This piece joins the drive housing of a belt axis to its beam, 500 a year. All positions are from the belt axis, which lies 22.3 mm above the beam's underside; the beam is 60 × 40 mm.

Beam side: four M4 threads at ±21 mm, 11.7 mm above and 13.3 mm below the axis; two 3 mm pins at ±27 mm, 4.5 mm below, standing out 4.5 mm from a 3 mm end plate that lies between the beam and this piece. A rubber buffer with an M6 stud 8 mm long sits on the axis height, 7.5 mm to the left as seen from the housing, and takes 3 J.

Housing side: two tenons 11.6 wide, 13.5 high and 12 mm long, centred at ±17.6 mm, undersides 7.5 mm below the axis. Each has an M4 thread from below at ±15.4 mm, 8 mm from the joint.

The belt, 20 mm wide with 0.5 mm wander a side, passes through at 14.0 to 15.9 mm above and below the axis. It pulls the housing toward the beam with up to 890 N. The housing must come off while the beam joint stays made.

The belt closes the housing joint by itself, so the joint needs location more than clamping force. I mill the block from 6061-T6 flat bar, 60 × 40 × 15 mm, and anodise it.

Two mortises, 0.1 mm wider and higher than the tenons, locate the housing. They are 12.3 mm deep, so the tenons don't bottom and the faces meet; 2.7 mm of metal remains behind. Two counterbored holes from the underside take the screws into the tenons. The four beam screws have their heads sunk 4.5 mm in the joint face, clear of the housing, and stay tight when it comes off.

The belt runs through two slots 5 mm high, 25 and 24 mm long, which keep about 1 mm beyond its wander. The upper one leaves a 1.3 mm wall on top. Pin holes are reamed 3.1 mm, because two pins never stand at exactly their nominal distance. The buffer's M6 thread goes right through.

The model, in build123d:

```python
"""Adapter block."""

from build123d import *

AXIS_Z = 22.3
LEAD = 0.3  # lead-in at the mouth of each tapped or reamed hole
PITCH = {3: 0.5, 4: 0.7, 5: 0.8, 6: 1.0, 8: 1.25}
CORE = {3: 2.5, 4: 3.3, 5: 4.2, 6: 5.0, 8: 6.8}
CLEAR = {3: 3.4, 4: 4.5, 6: 6.6, 8: 9.0}
HEAD_SEAT_D, HEAD_SEAT_DEPTH = 8, 4.5  # counterbore for an M4 cap screw
DOWEL_HOLE = 6.5
DOWEL_SLIP_D = 3.1  # a piece that slips over two dowels has room for the scatter of their distance
BEAM_W = 60
BEAM_H = 40
TOP, BOTTOM = BEAM_H - AXIS_Z, -AXIS_Z
LIP_T = 1.3
PORTS = [(x, z - AXIS_Z) for x in (-21, 21) for z in (9, 34)]
BEAM_DOWELS = [(x, -4.5) for x in (-27, 27)]
BELT_WAY = TOP - LIP_T  # the belt runs under this height all along
BUFFER_X = -7.5  # the buffer stands aside, so that two screw heads on the end of the belt's carriage pass it
BLOCK_T = 15
PASSAGE_W = 5
PASSAGES = [(BELT_WAY - PASSAGE_W / 2, 25), (-14.5, 24)]  # height and length: each leaves about 1 at the sides beyond the belt's wander
TENON_X = 17.6
TENON_W = 11.6
TENON_FLOOR = -7.5
TENON_H = 13.5
TENON_L = 12
MORTISE_PLAY, MORTISE_R, MORTISE_DEPTH = 0.1, 2.6, TENON_L + 0.3
HOUSING_SCREWS = [(x, 8) for x in (-15.4, 15.4)]  # from the joint face
DOWN = (Align.CENTER, Align.CENTER, Align.MAX)


def facing(normal, points):
    """Places on a face, each with its z pointing out of the metal."""
    return Locations(*[Plane(origin=p, z_dir=normal).location for p in points])


def across(points, y):
    return [(x, y, z) for x, z in points]


def tapped(size, depth=None, lead=LEAD):
    """A thread to that depth, its core hole three pitches deeper."""
    reamed(size, depth or BEAM_W, lead)
    if depth:
        Cylinder(CORE[size] / 2, depth + 3 * PITCH[size], align=DOWN, mode=Mode.SUBTRACT)


def reamed(d, depth, lead=LEAD):
    Cylinder(d / 2, depth, align=DOWN, mode=Mode.SUBTRACT)
    if lead:
        Cone(d / 2, d / 2 + lead, lead, align=DOWN, mode=Mode.SUBTRACT)


def belt_passages(plane):
    with BuildSketch(plane) as sketch:
        for z, length in PASSAGES:
            with Locations((0, z)):
                SlotOverall(length, PASSAGE_W)
    return sketch.sketch


def tenons(plane, radius, play=0):
    """The two tenons, or with play their mortises; they share their floor."""
    with BuildSketch(plane) as sketch:
        with Locations((-TENON_X, TENON_FLOOR), (TENON_X, TENON_FLOOR)):
            RectangleRounded(TENON_W + play, TENON_H + play, radius, align=(Align.CENTER, Align.MIN))
    return sketch.sketch


with BuildPart() as part:
    with BuildSketch(Plane.XZ):
        with Locations((0, (TOP + BOTTOM) / 2)):
            Rectangle(BEAM_W, BEAM_H)
    extrude(amount=-BLOCK_T)
    extrude(tenons(Plane.XZ, MORTISE_R, MORTISE_PLAY), amount=-MORTISE_DEPTH, mode=Mode.SUBTRACT)
    chamfer([edge for mouth in part.faces().sort_by(Axis.Y)[0].inner_wires() for edge in mouth.edges()], LEAD)
    extrude(belt_passages(Plane.XZ), amount=-BLOCK_T, mode=Mode.SUBTRACT)
    with facing((0, -1, 0), across(PORTS, 0)):
        CounterBoreHole(CLEAR[4] / 2, HEAD_SEAT_D / 2, HEAD_SEAT_DEPTH)
    with facing((0, 0, -1), [(x, y, BOTTOM) for x, y in HOUSING_SCREWS]):
        CounterBoreHole(CLEAR[4] / 2, HEAD_SEAT_D / 2, HEAD_SEAT_DEPTH, TENON_FLOOR + MORTISE_R - BOTTOM)
    with facing((0, 1, 0), across(BEAM_DOWELS, BLOCK_T)):
        reamed(DOWEL_SLIP_D, DOWEL_HOLE)
    with facing((0, 1, 0), [(BUFFER_X, BLOCK_T, 0)]):
        tapped(6)

result = part.part
```
